Children who have built our toy robot go on to other builds, and for these the gearbox needs a hitch at its back that takes two of our standard 3.6 mm pegs from above. The pegs stand on the centre line, 3.4 and 9.6 mm behind the outer face of the gearbox's rear wall. That wall is 1.2 mm thick and splits down the middle as the two gearbox halves part; the notch left for the hitch is 5.5 mm wide and 4.8 mm high. Allow for a thumb's push of 20 N on the outer peg. The hitch must not need a screw or glue. Yearly need: 100,000.

With no screw allowed, the two halves themselves hold the lug: a neck 5.6 mm wide sits in the notch, and a flange 8 mm wide lies behind the wall. Closing the gearbox locks it.

It is an ABS moulding, 4.8 mm high to fill the notch and 8 mm wide. That leaves 2.2 mm beside each peg and 2.6 mm between them. The rear end is rounded at 3.5 mm, as it sticks out where hands go.

Both peg holes run right through. Three ribs in each stand 0.1 mm into the peg, so a peg grips even if the hole comes out slightly large, and can still be pulled out again.

The thumb's push bends the neck by 20 N x 9.6 mm = 192 N mm. On 5.6 x 4.8 mm (21.5 mm³) that is 9 MPa, well within ABS.

The model, in CadQuery:

```python
"""Rear lug."""

import math
import cadquery as cq


def polar(at, length, angle):
    return at[0] + length * math.cos(math.radians(angle)), at[1] + length * math.sin(math.radians(angle))


DRAFT = 0.6
WALL = 1.2
PIN = 3.6
GRIP = 0.02
CRUSH, RIB_R, RIB_ANGLES = 0.1, 0.25, (30, 150, 270)  # each rib of a socket stands CRUSH into its peg
BLOCK_T = 4.8
BLOCK_HALF = 4
BLOCK_NECK = 2.8
BLOCK_END, BLOCK_R = 13.5, 3.5
WALL_FACE = 0.05


def outline(level, inset=0.0):
    """The closed outline of the block at a level, moved inward by inset."""
    half, neck = BLOCK_HALF - inset, BLOCK_NECK - inset
    end, bend = BLOCK_END - inset, BLOCK_END - BLOCK_R
    flat = BLOCK_HALF - BLOCK_R
    # Neck and flange that the housing halves trap in their rim
    shoulder = WALL_FACE + inset
    flange = WALL_FACE - (WALL + 0.1) - inset
    foot = WALL_FACE - (WALL + 1.8) + inset
    return (
        cq.Workplane("XY", origin=(0, 0, level))
        .moveTo(-half, foot)
        .lineTo(half, foot)
        .lineTo(half, flange)
        .lineTo(neck, flange)
        .lineTo(neck, shoulder)
        .lineTo(half, shoulder)
        .lineTo(half, bend)
        .tangentArcPoint((flat, end), relative=False)
        .lineTo(-flat, end)
        .tangentArcPoint((-half, bend), relative=False)
        .lineTo(-half, shoulder)
        .lineTo(-neck, shoulder)
        .lineTo(-neck, flange)
        .lineTo(-half, flange)
        .close()
        .val()
    )


def lean(length):
    return abs(length) * math.tan(math.radians(DRAFT))


def turned(profile, at=(0, 0)):
    """A profile of (radius, level) revolved about the vertical through at."""
    return (
        cq.Workplane("XZ")
        .polyline(profile)
        .close()
        .revolve(360, (0, 0), (0, 1))
        .translate((at[0], at[1], 0))
    )


def socket(at):
    """A hole for a pressed peg. The peg crushes three ribs, which still grip when the hole is 0.1 too large."""
    bore, lead = (PIN - GRIP) / 2, 0.3
    throat = BLOCK_T - lead
    room = turned([(0, BLOCK_T), (bore + lead, BLOCK_T), (bore, throat), (bore - lean(BLOCK_T), 0), (0, 0)], at)
    rib = [(0, throat), (RIB_R - CRUSH - 0.05, throat), (RIB_R, throat - 0.5), (RIB_R + lean(throat), 0), (0, 0)]
    for angle in RIB_ANGLES:
        room = room.cut(turned(rib, polar(at, PIN / 2 + RIB_R - CRUSH, angle)))
    return room


block = cq.Solid.makeLoft([outline(0), outline(BLOCK_T, lean(BLOCK_T))], True)
result = cq.Workplane(obj=block)
for y in (3.4, 9.6):
    result = result.cut(socket((0, y)))
```
